Sixty a year are needed of a propeller for a flooded, ducted thruster; it drives ahead when it turns anticlockwise seen from astern, and must give 29 N at 3,100 rpm and 0.4 N m, and also run in reverse. It fits on a motor drum 34 mm across that reaches 23 mm forward from its flat rear face, which has two M3 threads 9 mm either side of the axis and, square to them, two 4 mm water holes at the same radius that must stay open. From that rear face, fixed struts begin 21.5 mm forward, a fixed hub 40 mm across begins 25 mm forward, and a fixed tail begins 6 mm aft; the duct's bore is 78 mm, and the water is salt and carries sand.

Twisted blades in one piece with a thin cup suit sintered PA12, which needs no mould and does not corrode.

The hub is a cup 40 mm across, in line with the fixed hub ahead. It slips over the drum with 0.15 mm of play all round, and two screws through its 2.5 mm end wall carry the torque. Two 4 mm holes continue the drum's water holes.

Three left-handed blades reach 76 mm, 1 mm clear of the duct. To give 29 N through the 3,280 mm² they sweep, water must leave at √(29.4 / (1025 x 0.00328)) = 3.0 m/s. A pitch of 72 mm at 3,100 rpm advances 3.7 m/s, which leaves about a fifth for slip.

The blades are 2.9 mm thick at the root and 1.8 mm at the tip. Each carries about 10 N at 11 mm from its root, so bending there is only some 2 MPa. Their edges are blunt.

The part in CadQuery (millimetres):

```python
"""Left propeller. z points forward along the axis, and the drum's rear face lies on z = -31."""

import math
import cadquery as cq

CLEAR = {2: 2.4, 2.5: 2.9, 3: 3.4, 4: 4.5, 5: 5.5, 6: 6.6}
SIDES = (1, -1)  # either side of the axis
DUCT_L = 46
HUB_R = 20
RING_D = 34
ROTOR_BACK = -31
ROTOR_SCREW_R = 9
FLUSH_D = 4
PROP_R, PROP_PITCH, PROP_BLADES, PROP_FRONT, PROP_WALL, BLADE_FRONT, BLADE_L = 38, 72, 3, -7, 2.5, -12, 18


def polar(radius, angle):
    return radius * math.cos(math.radians(angle)), radius * math.sin(math.radians(angle))


ROTOR_SCREWS, FLUSH_HOLES = [(s * ROTOR_SCREW_R, 0) for s in SIDES], [(0, s * ROTOR_SCREW_R) for s in SIDES]


def make_right_propeller():
    root, back = HUB_R - 1.5, ROTOR_BACK - PROP_WALL
    cut = cq.Wire.makePolygon(
        [cq.Vector(*p) for p in (polar(root, -9), polar(PROP_R + 1, -4.5), polar(PROP_R + 1, 4.5), polar(root, 9))],
        close=True,
    )
    twisted = cq.Solid.makeLoft(
        [
            cut.moved(cq.Location(cq.Vector(0, 0, BLADE_FRONT - z), cq.Vector(0, 0, 1), -360 * z / PROP_PITCH))
            for z in range(0, BLADE_L + 1, 3)
        ]
    )
    profile = (
        cq.Sketch()
        .polygon(
            [
                (root - 1, BLADE_FRONT - 0.5),
                (PROP_R, BLADE_FRONT - 1.5),
                (PROP_R, BLADE_FRONT - BLADE_L + 1.5),
                (root - 1, BLADE_FRONT - BLADE_L + 0.5),
                (root - 1, BLADE_FRONT - 0.5),
            ]
        )
        .vertices(">X")
        .fillet(6)
    )
    sector = (
        cq.Workplane("XY")
        .polyline([(0, 0), polar(root - 1, 2.5), polar(45, -8.5), polar(60, -45), polar(45, -81.5), polar(root - 1, -92.5)])
        .close()
        .extrude(-DUCT_L)
    )
    blade = (
        cq.Workplane("XZ")
        .placeSketch(profile)
        .revolve(360, (0, 0, 0), (0, 1, 0))
        .intersect(cq.Workplane(obj=twisted))
        .intersect(sector)  # blunt edges
    )

    propeller = (
        cq.Workplane("XZ")
        .polyline(
            [
                (0, ROTOR_BACK),
                (RING_D / 2 + 0.15, ROTOR_BACK),
                (RING_D / 2 + 0.15, PROP_FRONT - 0.5),
                (RING_D / 2 + 0.65, PROP_FRONT),
                (HUB_R, PROP_FRONT),
                (HUB_R, back),
                (0, back),
            ]
        )
        .close()
        .revolve(360, (0, 0, 0), (0, 1, 0))
        .faces("<Z")
        .edges()
        .fillet(1)
    )
    for i in range(PROP_BLADES):
        propeller = propeller.union(blade.rotate((0, 0, 0), (0, 0, 1), i * 360 / PROP_BLADES))
    return (
        propeller.faces("<Z")
        .workplane(origin=(0, 0, 0))
        .pushPoints(ROTOR_SCREWS)
        .hole(CLEAR[3])
        .faces("<Z")
        .workplane(origin=(0, 0, 0))
        .pushPoints(FLUSH_HOLES)
        .hole(FLUSH_D)
    )


result = make_right_propeller().mirror("XZ")
```
